We need the turning plug for a glass column's outlet valve, 3,000 a year. It must shut off solvent at 50 kPa without grease, and pass 0.5 mL/s when open.

Datum: the point where the plug's axis crosses the flow axis; plus is toward the handle.
- Glass seat: 1:5 taper, 11 mm at 0, from 8.5 mm at −12.5 to 13.5 mm at +12.5. Two opposite 3 mm ports at 0.
- Washer: −12.5 to −15, bearing on the glass; hole 8.3 mm with two flats 6.3 mm apart. The plug must turn it.
- O-ring, 8 mm inside: −15 to −16.6.
- Nut, M8 × 1.25: −16.6 to −23.6.
- Handle: crosses at +22.5, parallel to the flow when open. Its middle is 6.15 mm across and presses in. A 6.8 mm collar seats 5.3 mm from the plug's axis; the ends are 5.6 mm.

The nut pulls with 40 N, or 120 N if overtightened. Turning takes up to 0.25 N·m. Expect organic solvents and 0 to 110 °C.

Sealing dry against glass in solvents points to PTFE. It cannot be injection moulded, so I turn the plug from rod and mill the holes and flats.

The cone ends at −10.5 and the tail's shoulder at −11. That is 1.5 mm short of the washer, so the nut's pull always reaches the seat. The 8 mm tail has flats 6 mm apart to key the washer, and its thread stops at −15. At the thread root about 32 mm² remains, so 120 N gives 3.7 MPa.

A 2 mm bore carries 0.5 mL/s at only 0.16 m/s and leaves 5.9 mm of land to each port when shut. Its mouths are countersunk to 2.7 mm to keep burrs off the cone.

The head is 13 mm across and 10 mm long. Its 6 mm handle hole is parallel to the bore, with a 7 mm spot face for the collar. Only 1.5 mm of PTFE lies beyond the hole at the head's end, and 1 mm or less beside the spot face, the thinnest wall here.

The part in CadQuery (millimetres):

```python
"""Plug. Threaded tail, sealing cone, stem and head; cross bore and handle hole are parallel."""

from math import radians, tan
import cadquery as cq

KEY_D, KEY_TAPER, BARREL_L = 11, 1 / 5, 25  # ASTM E911 2 mm PTFE stopcock, 1:5
FLOW_D, FLOW_MOUTH = 2, 2.7  # both mouths are countersunk, so that no burr stands on the cone
TAKE_UP, CONE_LEAD = 1.5, 0.5  # the cone ends short of the washer
STEM_D, STEM_AT, STEM_BLEND = 8, 14, 2.5
HEAD_D, HEAD_AT, HEAD_L, HEAD_EDGE = 13, 17, 10, 0.8
TAIL_END, TAIL_LEAD = -24.5, 0.9
TAIL_D = 8
CENTRE_D = 2  # centre hole for the tailstock
FLAT = 3  # from the axis; two flats key the washer
HANDLE_AT = 22.5
SEAT_D, SEAT_AT = 7, 5.3  # spot face for the collar, from the plug's axis
HANDLE_HOLE = 6
BARREL_END = BARREL_L / 2
CONE_END = TAKE_UP - BARREL_END


def cone_r(at):
    """Radius of the stopcock's taper."""
    return (KEY_D + KEY_TAPER * at) / 2


centre, tail, stem, head = CENTRE_D / 2, TAIL_D / 2, STEM_D / 2, HEAD_D / 2

plug = (
    cq.Workplane("XZ")
    .polyline([
        (0, TAIL_END + centre / tan(radians(30))), (centre, TAIL_END), (tail - TAIL_LEAD, TAIL_END), (tail, TAIL_END + TAIL_LEAD),
        (tail, CONE_END), (cone_r(CONE_END + CONE_LEAD), CONE_END + CONE_LEAD),
        (cone_r(BARREL_END), BARREL_END), (stem, STEM_AT), (stem, HEAD_AT), (0, HEAD_AT)])
    .close()
    .revolve(360, (0, 0), (0, 1))
    .edges(cq.selectors.NearestToPointSelector((0, 0, STEM_AT)))
    .fillet(STEM_BLEND)
)
knob = (
    cq.Workplane("XY", origin=(0, 0, HEAD_AT))
    .circle(head)
    .extrude(HEAD_L)
    .edges("%CIRCLE")
    .fillet(HEAD_EDGE)
)
plug = plug.union(knob)

# cross bore, with a 90 degree countersink at each mouth
bore, mouth, mouth_at = FLOW_D / 2, FLOW_MOUTH / 2, KEY_D / 2
sink_end = mouth_at - (mouth - bore)
flow = (
    cq.Workplane("XY")
    .polyline([
        (-KEY_D, 0), (-KEY_D, mouth), (-mouth_at, mouth), (-sink_end, bore),
        (sink_end, bore), (mouth_at, mouth), (KEY_D, mouth), (KEY_D, 0)])
    .close()
    .revolve(360, (0, 0), (1, 0))
)
plug = plug.cut(flow)

plug = (
    plug.copyWorkplane(cq.Workplane("YZ", origin=(head, 0, HANDLE_AT)))
    .cboreHole(HANDLE_HOLE, SEAT_D, head - SEAT_AT)
)

flats = (
    cq.Workplane("XY", origin=(0, 0, TAIL_END))
    .pushPoints([(FLAT + tail, 0), (-FLAT - tail, 0)])
    .rect(TAIL_D, TAIL_D)
    .extrude(CONE_END - TAIL_END)
)
result = plug.cut(flats)
```
